- Job: carry the idler wheel of a small rubble-crossing track, and slide to tighten it.
- Datum: the idler's axis at the track's middle, slide 1 mm ahead of its rearmost position; x forward, y outboard; mm.
- Bearings: two of 6 x 13 x 5 on a 6 mm axle. The wheel hubs' noses are 7.8 across and end at y = ±9.95; they must not clamp the bearings.
- Channel: 19.9 wide, 21.8 high, front wall at x = 11. Travel: 1 back, 2 forward.
- Behind it a wedge pushes on the plane x = -11.8 - y/3, anywhere from y = -9.95 to 6.55.
- The wedge's screw is fixed in the channel at x = -17.5; its 5.5 mm head starts at y = 8.7.
- Loads: 90 N upward, 12 N rearward.
- Dry dust; 20 a year.

A block that fills the channel guides itself. At 19.6 x 21.5 mm it has 0.15 mm of play on each side, and the hub noses keep the same gap to the bearings, 0.3 mm of float in all.

It is a PETG print, standing on its outer side so that the bearing seats are upright and round. The seats are 12.94 mm, a light press. An 11 mm bore joins them, and each shoulder runs into it through a steep cone, which prints without support.

The back follows the wedge's slope, but is cut square at x = -13.3. If the slope ran on to the outer side, it would hit the screw's head when the carrier is drawn back; as cut, 0.45 mm remains. The front ends at x = 9, so the channel's wall stops the carrier after 2 mm.

The model, in CadQuery:

```python
"""Idler carrier."""

import cadquery as cq

WALL = 2.4
SLIP = 0.15  # a side, where one print is pushed into another
LEAD_IN = 0.4
TIGHT = 0.06  # on the diameter, where a print is pressed onto a shaft or round a bearing
POD_H = 26.6
BEARING_OD, BEARING_W, BEARING_Y = 13, 5, 4.8  # bearing 686, and its shoulder
CARRIER_W, CARRIER_H, CARRIER_WAIST = 2 * (BEARING_Y + BEARING_W), POD_H - 2 * WALL - 2 * SLIP, 11
CARRIER_X, CARRIER_BACK = (-13.3, 9), -11.8  # from the idler's axis: its ends, and the middle of its slanted back
WEDGE_SLOPE = 1 / 3

# it holds both bearings and slides in the channel; origin on the idler's axis, y outboard
seat, half = BEARING_OD - TIGHT, CARRIER_W / 2
outline = [
    (CARRIER_X[0], (CARRIER_BACK - CARRIER_X[0]) / WEDGE_SLOPE),
    (CARRIER_BACK + half * WEDGE_SLOPE, -half),
    (CARRIER_X[1], -half),
    (CARRIER_X[1], half),
    (CARRIER_X[0], half),
]
carrier = (
    cq.Workplane("XY")
    .polyline(outline)
    .close()
    .extrude(CARRIER_H / 2, both=True)
    .faces("|Z")
    .edges()
    .chamfer(LEAD_IN)
)

# radius and y of the bore, from its mouth to the waist
bore = [
    (0, half),
    (seat / 2 + LEAD_IN, half),
    (seat / 2, half - LEAD_IN),
    (seat / 2, BEARING_Y),
    (seat / 2 - SLIP, BEARING_Y),
    (CARRIER_WAIST / 2, BEARING_Y - (seat - CARRIER_WAIST) / 2),
]
bores = (
    cq.Workplane("XY")
    .polyline(bore + [(r, -y) for r, y in reversed(bore)])
    .close()
    .revolve(360, (0, 0), (0, 1))
)

result = carrier.cut(bores)
```
